This piece bolts a servo motor to its machine and carries the front bearing; 10,000 are needed a year, for hose-washed surroundings. Measured rearward from the mounting face, it offers an IEC FF100 face (90 mm square, four 7 mm holes on a 100 circle, pilot 80 j6 by 3 mm) and holds a 47 x 14 bearing from 8 to 22 mm against 651 N radial and 240 N forward, with a 47 x 5 shaft seal ahead of it. A hub up to 70 mm across seats in the plane of the face; the motor's housing, 80 mm across with a 75 H7 bore, begins at 13 mm and has four M4 threads on an 84 circle, the first at 32.5° from the middle of one side, anticlockwise as seen from the rear, and the rest at quarter turns, whose screws come from the front, and cast resin fills the housing from 24.4 mm on.

Pilot, bearing seat and housing spigot must share one axis, so one piece carries all three. A380 is die-cast with 1.5° of outer draft; pilot, face and bearing seat are then turned in one chucking.

The plate is 7.5 mm thick. Behind it a 3.5 mm web carries the bearing boss, stiffened by eight ribs. Ribs and seat begin 1 mm behind the face, which keeps them clear of the hub. The seat is 46.98 mm, a tight fit for the bearing. A shoulder at 22 mm stops the ring to the rear and a circlip groove at 8 mm takes the forward pull. The boss ends at 24 mm, 0.4 short of the resin.

A 4.5 mm long spigot of 74.97 mm enters the housing and has an O-ring groove. Four notches, 5 mm deep and open to the edges, sink the M4 heads below the face and nick the pilot. The lobes without screws are cored from behind.

CAD program (build123d, mm):

```python
"""Front flange."""

import math
from build123d import *

FLANGE = 90
FLANGE_CORNER = 4
PLATE = 7.5
BOLT_CIRCLE = 100
BOLT_HOLE = 7
PILOT_D, PILOT_H = 80, 3  # j6
NECK = 13
BODY = 80
RECESS_R = 9
LOBE = BOLT_CIRCLE / 2 * math.cos(math.radians(45)) - RECESS_R
LOBE_R = 3.5
CORNER_CIRCLE, CORNER_ANGLE = 84, 32.5
NOTCH_W, NOTCH_DEPTH = 8.8, 5
CLEARANCE = {3: 3.4, 4: 4.5}
STOCK = 0.5
DRAFT, CORE_DRAFT = 1.5, 3
LEAD_IN = 0.5
FLANGE_PARTING = 6
WEB = 3.5
POCKET_R, RIB, RIB_TOP, RIBS = (28, 35.8), 3, 1, 8
LOBE_CORE = (4.6, 11)  # across, deep
FRONT_BORE = 75
SPIGOT_L, SPIGOT_WALL, SPIGOT_PLAY = 4.5, 3.2, 0.03
GROOVE_FROM = 1.4
GROOVE_W = 2
GROOVE_DEPTH = 1.2
FRONT_BEARING, FRONT_BEARING_Z = (20, 47, 14), 8  # 6204
FIXED_FIT = -0.02
FRONT_BOSS_END, FRONT_BOSS_BORE, FRONT_BOSS_NOSE = 24, 41, 52  # its nose stops short of the stator's potting
BORE_CLIP = (49.5, 1.85, 1.75)  # DIN 472 groove, its width, ring thickness


def lean(length, degrees=DRAFT):
    return length * math.tan(math.radians(degrees))


def polar(radius, degrees):
    return radius * math.cos(math.radians(degrees)), radius * math.sin(math.radians(degrees))


def ring_of(radius, count, start=0):
    return [polar(radius, start + 360 * k / count) for k in range(count)]


BOLT_SPOTS = ring_of(BOLT_CIRCLE / 2, 4, 45)
CORNER_SPOTS = ring_of(CORNER_CIRCLE / 2, 4, CORNER_ANGLE)


def profile(corners, plane=Plane.XY):
    """A closed outline through (x, y) or (x, y, radius) corners."""
    with BuildSketch(plane) as outline:
        Polygon(*[corner[:2] for corner in corners], align=None)
        for x, y, *radius in corners:
            if radius:
                fillet(outline.vertices().sort_by_distance((x, y, 0))[0], radius[0])
    return outline.sketch


def half_section(*corners):
    """Half the section of a round piece, through (radius, z) corners."""
    return profile(corners, Plane.XZ)


def core_pin(d, depth):
    with BuildPart() as pin:
        revolve(half_section((0, 0), (d / 2, 0), (d / 2 - lean(depth, 2.5), -depth, 1), (0, -depth)), Axis.Z)
    return pin.part


def body_outline(z=0):
    """The square of the body, with a recess at each corner for the mounting screws."""
    with BuildSketch(Plane.XY.offset(z)) as outline:
        Rectangle(BODY, BODY)
        with GridLocations(2 * LOBE + BODY, 2 * LOBE + BODY, 2, 2):
            RectangleRounded(BODY, BODY, RECESS_R, mode=Mode.SUBTRACT)
        fillet([v for v in outline.vertices() if max(abs(v.X), abs(v.Y)) > BODY / 2 - 0.01], LOBE_R)
    return outline.sketch


def spigot_contour(bore, face, way):
    """A spigot for that bore, from its tip to the rim of the face that it stands on; way: +1 if it points to the rear."""
    r, tip = (bore - SPIGOT_PLAY) / 2, face + way * SPIGOT_L
    return [(bore / 2 - SPIGOT_WALL - 1, tip), (r - LEAD_IN, tip), (r, tip - way * LEAD_IN), (r, face), (CORNER_CIRCLE / 2 + 8, face)]


def spigot_stock(bore, face, way):
    """Half the section of what the lathe takes from round a spigot."""
    contour = spigot_contour(bore, face, way)
    beyond = face + way * (SPIGOT_L + 2 * STOCK)
    return half_section(*contour, (contour[-1][0], beyond), (contour[0][0], beyond))


def cord_groove(bore, face, way):
    root, near, far = bore / 2 - GROOVE_DEPTH, face + way * GROOVE_FROM, face + way * (GROOVE_FROM + GROOVE_W)
    return half_section((root, near), (bore / 2, near), (bore / 2, far), (root, far))


def bore_stock(contour):
    """Half the section of the room inside a bored contour."""
    return half_section((0, contour[0][1]), *contour, (0, contour[-1][1]))


def groove_section(d, other_d, z, width):
    return half_section((d / 2, z), (other_d / 2, z), (other_d / 2, z + width), (d / 2, z + width))


FRONT_SEAT_R, FRONT_SEAT_END = (FRONT_BEARING[1] + FIXED_FIT) / 2, FRONT_BEARING_Z + FRONT_BEARING[2]
PILOT_CONTOUR = [(POCKET_R[1] - 1, -PILOT_H), (PILOT_D / 2 - LEAD_IN, -PILOT_H), (PILOT_D / 2, LEAD_IN - PILOT_H), (PILOT_D / 2, 0), (FLANGE * 0.7, 0)]
FRONT_SEAT_CONTOUR = [(FRONT_SEAT_R + LEAD_IN, RIB_TOP), (FRONT_SEAT_R, RIB_TOP + LEAD_IN), (FRONT_SEAT_R, FRONT_SEAT_END), (FRONT_BOSS_BORE / 2 - 1, FRONT_SEAT_END)]


def flange_pocket():
    """The room between the rib on +x and the next one."""
    floor = NECK - WEB
    inner, outer, slope = POCKET_R[0] + 0.3, POCKET_R[1] - 0.2, lean(floor - RIB_TOP, CORE_DRAFT)
    with BuildPart() as pocket:
        revolve(half_section((inner, RIB_TOP), (outer, RIB_TOP), (outer - slope, floor), (inner + slope, floor)), Axis.Z, 360 / RIBS)
        with BuildSketch(Plane.XY.offset(floor)):
            with PolarLocations(0, 2, 0, 360 / RIBS, endpoint=True):
                Rectangle(FLANGE, RIB + 2 * slope)
        extrude(amount=-floor, taper=CORE_DRAFT, mode=Mode.SUBTRACT)
        fillet([e for e in pocket.edges() if e.center().Z > RIB_TOP + 0.1], 1.5)
    return pocket.part


def screw_notch():
    with BuildPart() as notch:
        with BuildSketch(Plane.XY.offset(NOTCH_DEPTH)):
            with Locations(Vector(CORNER_SPOTS[0]) + (NOTCH_W, 0)):
                SlotCenterToCenter(2 * NOTCH_W, NOTCH_W)
        extrude(amount=-NOTCH_DEPTH - PILOT_H - 3 * STOCK, taper=-CORE_DRAFT)
        fillet(notch.edges().group_by(Axis.Z)[-1], 0.6)
    return notch.part


def front_flange_casting():
    nose, tip, boss = -PILOT_H - STOCK, NECK + SPIGOT_L + STOCK, FRONT_BOSS_NOSE / 2
    inside, spigot, pilot = FRONT_BORE / 2 - SPIGOT_WALL, FRONT_BORE / 2 + STOCK, PILOT_D / 2 + STOCK
    floor = NECK - WEB
    with BuildPart() as casting:
        # plate, drafted both ways from the parting line
        with BuildSketch(Plane.XY.offset(FLANGE_PARTING)) as plate:
            Rectangle(FLANGE, FLANGE)
            chamfer(plate.vertices(), FLANGE_CORNER)
        extrude(amount=PLATE - FLANGE_PARTING, taper=DRAFT)
        fillet(casting.edges().group_by(Axis.Z)[-1], 1)
        extrude(plate.sketch, amount=-FLANGE_PARTING - STOCK, taper=DRAFT)
        # neck, blended into the plate
        extrude(body_outline(PLATE), amount=NECK + STOCK - PLATE, taper=DRAFT)
        fillet(casting.faces().filter_by(Plane.XY).filter_by_position(Axis.Z, PLATE - 0.01, PLATE + 0.01)[0].inner_wires()[0].edges(), 1)
        # pilot and spigot
        revolve(half_section((0, nose), (pilot - 0.1, nose), (pilot + 0.1, -STOCK, 0.6), (pilot + 1.5, -STOCK), (pilot + 1.5, 0), (0, 0)), Axis.Z)
        revolve(half_section((0, NECK), (spigot + 1.2, NECK), (spigot + 1.2, NECK + STOCK), (spigot + 0.1, NECK + STOCK, 0.6), (spigot - 0.1, tip), (0, tip)), Axis.Z)
        # hollow behind the web and the bearing boss
        revolve(half_section((0, NECK), (inside - lean(SPIGOT_L, CORE_DRAFT), NECK, 1.5), (inside + lean(1, CORE_DRAFT), tip + 1), (0, tip + 1)), Axis.Z, mode=Mode.SUBTRACT)
        revolve(half_section((0, floor), (POCKET_R[0] + 3, floor), (POCKET_R[0] + 3, NECK), (POCKET_R[0], NECK, 1.5),
                             (boss, FRONT_BOSS_END, 1), (0, FRONT_BOSS_END)), Axis.Z)
        # ribbed pockets inside the pilot
        with PolarLocations(0, RIBS, CORNER_ANGLE):
            add(flange_pocket(), mode=Mode.SUBTRACT)
        revolve(half_section((0, nose - 1), (POCKET_R[1] + 0.2, nose - 1), (POCKET_R[1], RIB_TOP), (0, RIB_TOP)), Axis.Z, mode=Mode.SUBTRACT)
        # core of the bearing seat
        seat = FRONT_SEAT_R - 0.3
        revolve(bore_stock([(seat, RIB_TOP), (seat - lean(FRONT_SEAT_END, 2), FRONT_SEAT_END - STOCK, 0.8), (FRONT_BOSS_BORE / 2 + 0.2, FRONT_SEAT_END - STOCK),
                            (FRONT_BOSS_BORE / 2, FRONT_BOSS_END)]), Axis.Z, mode=Mode.SUBTRACT)
        # the lobes without a screw are cored from behind
        with Locations(*[(x, -y, NECK + STOCK) for x, y in CORNER_SPOTS]):
            add(core_pin(*LOBE_CORE), mode=Mode.SUBTRACT)
        # a notch in each edge for a screw head
        with PolarLocations(0, 4):
            add(screw_notch(), mode=Mode.SUBTRACT)
    return casting.part


with BuildPart() as flange:
    add(front_flange_casting())
    ahead = -PILOT_H - 2 * STOCK
    revolve(half_section(*PILOT_CONTOUR, (PILOT_CONTOUR[-1][0], ahead), (PILOT_CONTOUR[0][0], ahead)), Axis.Z, mode=Mode.SUBTRACT)
    revolve(bore_stock(FRONT_SEAT_CONTOUR), Axis.Z, mode=Mode.SUBTRACT)
    revolve(groove_section(FRONT_BEARING[1] - 1, BORE_CLIP[0], FRONT_BEARING_Z - BORE_CLIP[1], BORE_CLIP[1]), Axis.Z, mode=Mode.SUBTRACT)
    revolve(spigot_stock(FRONT_BORE, NECK, 1), Axis.Z, mode=Mode.SUBTRACT)
    revolve(cord_groove(FRONT_BORE, NECK, 1), Axis.Z, mode=Mode.SUBTRACT)
    with BuildSketch():
        with Locations(*BOLT_SPOTS):
            Circle(BOLT_HOLE / 2)
        with Locations(*CORNER_SPOTS):
            Circle(CLEARANCE[4] / 2)
    extrude(amount=NECK, mode=Mode.SUBTRACT)

result = flange.part
```
